Two of these limit how far a vehicle's front axle rocks about its central pivot: 3° each way. The axle is a steel tube, 140 mm across with a 6 mm wall, and has a 16.2 mm hole for each peg, 86 mm to either side of the pivot axis. Opposite each hole, in the frame, is a polyurethane sleeve with a 29 mm bore. It starts 80 mm from the tube's axis and is 20 mm deep. If one front wheel hangs over a hole in the floor, the pegs hold 790 Nm about the pivot between them, 4.6 kN each. Indoor use, 100 pegs a year.

At 86 mm from the pivot, 3° moves the peg 86 × sin 3° = 4.5 mm. A 20 mm peg centred in the 29 mm sleeve has just that gap all round, so its diameter sets the stop angle.

I cut it from S355 bright bar, which welds well to the tube, and turn a 16 mm spigot on one end. The spigot finds the hole, and its shoulder stands on the tube's outside, so the welder has no depth to set. From there the peg stands out 28 mm and reaches 18 mm into the sleeve, 2 mm short of its end.

The load acts about 19 mm from the tube: 4.6 kN × 19 mm on a 20 mm round is 111 MPa. If only one peg touches, it is twice that, still under the 345 MPa that this steel yields at in a 20 mm bar. A 1 mm chamfer leads the tip into the sleeve.

The model, in build123d:

```python
"""Stop peg. z = 0 is the spigot's end, 64 mm from the tube's axis; z runs out of the tube, toward the sleeve."""

import math
from build123d import *

LEAD_IN = 0.5
TUBE_D = 140
PEG_D = 20
PEG_SPIGOT_D = 16
PEG_ROOT = 64
PEG_L = 34
PEG_EDGE = 1


def broken(*points):
    """A turned contour of (diameter, z) by rising z; a third number chamfers that corner. Both ends meet a face."""
    out = []
    for k, (d, z, *edge) in enumerate(points):
        if not edge:
            out.append((d, z))
            continue
        for other in (k - 1, k + 1):
            d1, z1 = points[other][:2] if 0 <= other < len(points) else (d - 2 * edge[0], z)
            share = abs(edge[0]) / math.hypot((d1 - d) / 2, z1 - z)
            out.append((round(d + (d1 - d) * share, 3), round(z + (z1 - z) * share, 3)))
    return out


def half_section(outside, inside=None):
    inside = inside or [(0, outside[0][1]), (0, outside[-1][1])]
    with BuildSketch(Plane.XZ) as section:
        with BuildLine():
            Polyline([(d / 2, z) for d, z in [*outside, *reversed(inside)]], close=True)
        make_face()
    return section.sketch


PEG_OUTSIDE = broken((PEG_SPIGOT_D, 0, LEAD_IN), (PEG_SPIGOT_D, TUBE_D / 2 - PEG_ROOT), (PEG_D, TUBE_D / 2 - PEG_ROOT), (PEG_D, PEG_L, PEG_EDGE))

with BuildPart() as peg:
    revolve(half_section(PEG_OUTSIDE), Axis.Z)

result = peg.part
```
